- Carries one rear castor of a wheeled standing frame for children, behind the place where the child sits down.
- Datum: the vertical joint face at the frame's rear end. The frame tube there is 50 wide and 25 high, its underside 115 mm above the floor.
- A rectangular stub, 45 × 20 outside, enters the leg by 60 mm and stays in it for good. It lies on the leg's inner floor.
- Castor axis: 339 mm behind the datum. Its threaded bush is 20 in diameter and 33 high, and starts 10 mm below the frame's underside.
- The castor trails by 30 mm.
- Load: 460 N up at the wheel, from the child on the rearmost seat setting and half the machine's weight, shared by two legs.
- The open rear end takes a push-in plug, 15 mm deep.
- Indoor use, wiped clean. 600 a year.

The leg continues the frame tube, so I take the same 50 × 25 section, with 2 mm walls. Its inside is 46 × 21, which lets the 45 × 20 stub slide in.

With the castor trailing, the wheel's 460 N acts 309 mm behind the stub's inner end. That gives 142 N m, or about 62 MPa in the tube. S235 carries this easily and welds well.

Length is 375: 339 to the castor axis and 36 beyond it. The bush's hole then starts 26 mm from the end, clear of the 15 mm plug.

The bush passes a 20.2 hole in the lower wall and ends against the upper one. It is welded round the lower hole; an 8 mm hole above vents its bore when the leg is coated. Two 12 mm holes underneath, 15 and 45 from the front end, take plug welds to the stub where it lies on the floor.

The tube is sawn and then drilled in a jig, with no bending or milling.

CAD program (CadQuery, mm):

```python
"""Rear leg. x runs forward from its open rear end, which lies 375 behind the joint face; z runs up from the tube's mid-height."""

import cadquery as cq

TUBE_W = 50
TUBE_H = 25
WALL = 2
LEG_LENGTH = 375
CASTOR_FROM_END = 36
CASTOR_BUSH_D = 20


def rounded_bar(w, h, r):
    return cq.Workplane("YZ").rect(w, h).extrude(LEG_LENGTH).edges("|X").fillet(r)


leg = rounded_bar(TUBE_W, TUBE_H, WALL + 1).cut(
    rounded_bar(TUBE_W - 2 * WALL, TUBE_H - 2 * WALL, 1)
)

underside = cq.Workplane("XY", origin=(0, 0, -TUBE_H / 2))
top = cq.Workplane("XY", origin=(0, 0, TUBE_H / 2))

leg = leg.cut(
    underside.center(CASTOR_FROM_END, 0).circle((CASTOR_BUSH_D + 0.2) / 2).extrude(WALL)
)
leg = leg.cut(top.center(CASTOR_FROM_END, 0).circle(8 / 2).extrude(-WALL))
for x in (15, 45):  # plug welds to the spigot
    weld = (
        cq.Workplane("XY", origin=(LEG_LENGTH - x, 0, -TUBE_H / 2))
        .circle(12 / 2)
        .extrude(WALL)
    )
    leg = leg.cut(weld)

result = leg
```
